The shaft brings a sealed servo's torque out to its horn. Heights z are from the mounting face.

- Bearings: bore 6, z -26 to -21; bore 7, z -2 to 1.5, which lifts off with the cover.
- Gear: bore 6.8 mm, hub z -18 to -11.5, with a 2 x 2 x 6 key; pressed on from below.
- A wheel of 14.13 mm diameter turns 11 mm away, z -9.6 to -4.6.
- Seal: lip at z 3.4 on a 7 mm land; 6.5 mm across when free.
- The cover's hole is 6.3 mm, z 5 to 6.
- Horn: 25-tooth, 6 mm serration with its end at z 12.9; M3 thread, 4.5 mm deep.
- Sensor magnet, 4 x 3 mm, its lower face at z -30, kept clear of magnetic steel.
- 4.51 N m together with 100 N across the tip. The tip stands in rain and salt.
- 1,200 a year.

The shaft is stainless 17-4 PH, aged to condition H900. Strength alone would allow stainless 420, hardened through, but the weather at the tip does not: salt pits that steel, at the neck and on the land just above the seal's lip, where pits would let water in. 17-4 PH resists salt about as well as 304 and yields at about 1,170 MPa, three times the neck's combined stress of √(73² + 3 x 208²) = 368 MPa. The shaft is turned from both ends, its serration and key seat are milled, and after ageing the journals, seal land and gear seat are ground.

The body is 7.6 mm, which the passing wheel clears by 0.135 mm. Its end at z -11.5 is the gear's stop. The gear seat is 6.82 mm, a press of 0.02 mm, and the key backs it up.

Above the seal's land a cone leads down to 5.9 mm, so the lip can climb back on. The neck below the serration is 4.8 mm with radii of 0.5. It sees 16 x 4,510 / (π x 4.8³) = 208 MPa in torsion and 73 MPa in bending. The threaded hole's full bore ends 0.1 mm above it. Only the drill's point dips in, by 0.65 mm, and it is just 0.5 mm wide where the neck becomes 4.8 mm, so the neck is as good as solid.

The magnet sits only 1.3 mm deep and stands 1.7 mm out, because 17-4 PH is magnetic.

The part in build123d (millimetres):

```python
"""Output shaft, of stainless steel 17-4 PH in condition H900: its tip stands in salt."""

from math import asin, cos, degrees, dist, radians, sin
from typing import NamedTuple
from build123d import *

def polar(radius, angle, centre=(0, 0)):
    return centre[0] + radius * cos(radians(angle)), centre[1] + radius * sin(radians(angle))


HALL_Z = -2
WELL_Z = -21
SERRATION_D = 6
SERRATION_TEETH = 25
SERRATION_ANGLE = 60
SERRATION_ROOT = 5
SERRATION_PLAY = 0.04
OUTPUT_AT = (0, 0)


class Bearing(NamedTuple):
    code: str
    bore: float
    outside: float
    width: float
    relief: float = 0  # the seat's shoulder bears on the outer ring only
    press: float = 0.008  # the middle of M7 in the case
    closed_end: float = 0
    slip: float = 0.004  # g5 on the shaft, so that the cover lifts off

    @property
    def seat(self):
        return self.outside - self.press

    @property
    def journal(self):
        return self.bore - self.slip


LOWER_BEARING = Bearing("686ZZ", 6, 13, 5, 11)  # static rating 440 N, against a worst load of 400 N
UPPER_BEARING = Bearing("687", 7, 14, 3.5)  # static rating 510 N, against a worst load of 400 N
END_PLAY = 0.1
PRESS = 0.02
TIP_CHAMFER = 0.3
GEAR_Z = -18
GEAR_W = 8
GEAR_RECESS_DEPTH = 1.5
GEAR_BORE = 6.8
KEY_W = 2
KEY_L = 6
KEY_SINK = 1.2
HUB_TOP_Z = GEAR_Z + GEAR_W - GEAR_RECESS_DEPTH
KEY_Z = (GEAR_Z + HUB_TOP_Z) / 2
SHAFT_END_Z = -28.3
SHAFT_TAIL_D = 5.8
SHAFT_BODY_D = 7.6
SHAFT_TIP_Z = 12.9
NECK_Z, NECK_D, NECK_R, SERRATION_Z, SERRATION_LEAD = 5, 4.8, 0.5, 6.3, 0.4
LIP_RAMP_D, LIP_RAMP_L = 5.9, 1  # the seal's lip climbs this cone onto its land
TIP_THREAD, TIP_DRILL = 4.9, 6.5  # 4.5 of full thread
MAGNET_D = 4
MAGNET_SINK = 1.3
GLUE_GAP = 0.1
TAP_DRILL = {1.6: 1.25, 2: 1.6, 3: 2.5}


def level(z):
    return Plane.XY.offset(z)


def around(flank, teeth):
    """Corners of a toothed outline, from the (radius, angle) corners of one flank."""
    tooth = [(r, -a) for r, a in flank] + flank[::-1]
    return [polar(r, a + 360 * i / teeth) for i in range(teeth) for r, a in tooth]


def serration(major, minor, apex):
    """Corners of the 25T outline: vee grooves, the first on +x, with their points on the diameter apex."""
    slope = SERRATION_ANGLE / 2
    flank = [(size / 2, slope - degrees(asin(apex / size * sin(radians(slope))))) for size in (major, minor)]
    corners = around(flank, SERRATION_TEETH)
    return [p for p, before in zip(corners, corners[-1:] + corners) if dist(p, before) > 1e-6]


def bore(points, d, z0, z1):
    """A plain hole between two heights, at each point."""
    return [Solid.make_cylinder(d / 2, abs(z1 - z0), Plane((x, y, min(z0, z1)))) for x, y in points]


def tapped(points, d, z, way, thread, drill):
    """Blind tapped holes, the thread at its major diameter."""
    return bore(points, d, z, z + way * thread) + bore(points, TAP_DRILL[d], z + way * thread, z + way * drill)


def turned(profile):
    """A half section from (diameter, z) corners, to revolve about z."""
    with BuildSketch(Plane.XZ) as s:
        with BuildLine():
            Polyline(*[(d / 2, z) for d, z in profile], close=True)
        make_face()
    return s.sketch


def shaft_profile():
    """(diameter, z) corners of the output shaft, from the magnet's end to the tip."""
    lower, upper, seat_d, e = LOWER_BEARING.journal, UPPER_BEARING.journal, GEAR_BORE + PRESS, TIP_CHAMFER
    journal_z, shoulder, crest = WELL_Z - LOWER_BEARING.width, HALL_Z - END_PLAY, SERRATION_D - SERRATION_PLAY
    return [(SHAFT_TAIL_D - 2 * e, SHAFT_END_Z), (SHAFT_TAIL_D, SHAFT_END_Z + e), (SHAFT_TAIL_D, journal_z - 0.5), (lower, journal_z), (lower, WELL_Z),
            (seat_d - 0.1, WELL_Z), (seat_d, WELL_Z + 1), (seat_d, HUB_TOP_Z), (SHAFT_BODY_D, HUB_TOP_Z), (SHAFT_BODY_D, shoulder), (upper, shoulder),
            (upper, NECK_Z - LIP_RAMP_L), (LIP_RAMP_D, NECK_Z), (NECK_D, NECK_Z), (NECK_D, SERRATION_Z), (crest, SERRATION_Z),
            (crest, SHAFT_TIP_Z - SERRATION_LEAD), (crest - 2 * SERRATION_LEAD, SHAFT_TIP_Z)]


with BuildPart() as p:
    revolve(turned([(0, SHAFT_END_Z), *shaft_profile(), (0, SHAFT_TIP_Z)]), Axis.Z)
    fillet([edge for edge in p.edges().filter_by(GeomType.CIRCLE) if abs(edge.radius - NECK_D / 2) < 1e-6], NECK_R)
    with BuildSketch(level(SERRATION_Z)):
        Circle(SERRATION_D)
        Polygon(*serration(SERRATION_D + 0.1, SERRATION_ROOT, SERRATION_ROOT), align=None, mode=Mode.SUBTRACT)
    extrude(amount=SHAFT_TIP_Z - SERRATION_Z, mode=Mode.SUBTRACT)
    with BuildSketch(Plane.YZ.offset(GEAR_BORE / 2 - KEY_SINK)), Locations((0, KEY_Z)):
        SlotOverall(KEY_L, KEY_W, rotation=90)
    extrude(amount=KEY_W, mode=Mode.SUBTRACT)
    add(tapped([OUTPUT_AT], 3, SHAFT_TIP_Z, -1, TIP_THREAD, TIP_DRILL), mode=Mode.SUBTRACT)
    add(bore([OUTPUT_AT], MAGNET_D + GLUE_GAP, SHAFT_END_Z, SHAFT_END_Z + MAGNET_SINK), mode=Mode.SUBTRACT)

result = p.part
```
